Under a mower deck, a hatch gives access to the generator's belt. It needs a closure that keeps grass out and comes off while the cutter stays on. Datum: the cutter's axis and the deck's underside; y runs rearward.
- Hatch: 170 mm wide and 420 mm long, centred at y = 122 mm.
- The cutter's hub, 45 mm in diameter, turns through it on the axis.
- M6 threads in the deck on each side: 98 mm from the centreline at y = −68, 122 and 312; 20 mm from it at y = −101 and 345.
- Blade bolts sweep past at a radius of 270 mm, with their ends 7.5 mm below the deck.
- Wet grass and grit strike it.
- 300 machines a year. If the closure is divided, count each piece.

A one-piece plate could not pass the hub, so I divide the closure along the centreline. The halves are identical, one simply turned over, so one cutting file makes all 600 a year.

Each half is flat S235, 3 mm thick, laser-cut. The sweeping blade bolts set the limit: 3 mm of the 7.5 is used, and 4.5 mm of clearance remains. For the same reason there is no stiffening bend on the underside. All five screws lie well away from the 270 mm radius.

Together the halves lap the hatch by 23 mm all round, which gives the screws their edge. The gap between them is 0.5 mm. A half-round cut-out of 25.5 mm radius leaves 3 mm around the hub. With its five screws out, a half drops and slides sideways past the hub. The holes are 6.6 mm for easy refitting.

The model, in FreeCAD:

```python
"""Belt cover, one half. The cutter's axis is x = y = 0; z = 0 is the middle of the plate, 1.5 mm below the deck's underside."""

import FreeCAD as App
import Part
from FreeCAD import Vector

SIDES = (1, -1)  # left, right
DECK_T = 3
CLEAR = {3: 3.4, 4: 4.5, 5: 5.5, 6: 6.6, 8: 9, 10: 11, 12: 13}  # clearance holes
GAP = 0.5
HATCH, HATCH_MID, HATCH_LAP = (170, 420), 122, 23  # the belt is changed from below
COVER_BOLTS = [(HATCH[0] / 2 + 13, HATCH_MID + y) for y in (-190, 0, 190)] + [(20, HATCH_MID + s * (HATCH[1] / 2 + 13)) for s in SIDES]  # of one half of its cover
BLADE_HUB_D = 45


def bore(piece, places, d, depth):
    """Holes that go both ways from the middle plane of the piece in hand."""
    holes = [Part.makeCylinder(d / 2, 2 * depth, Vector(x, y, -depth)) for x, y in places]
    return piece.cut(holes)


x_max = HATCH[0] / 2 + HATCH_LAP
length = HATCH[1] + 2 * HATCH_LAP
cover = Part.makeBox(x_max - GAP / 2, length, DECK_T, Vector(GAP / 2, HATCH_MID - length / 2, -DECK_T / 2))
corners = [e for e in cover.Edges if e.BoundBox.ZLength > DECK_T / 2 and abs(e.CenterOfMass.x - x_max) < 0.01]
cover = cover.makeFillet(20, corners)
cover = bore(cover, [(0, 0)], BLADE_HUB_D + 6, DECK_T)
cover = bore(cover, COVER_BOLTS, CLEAR[6], DECK_T)

result = cover
Part.show(result)
```
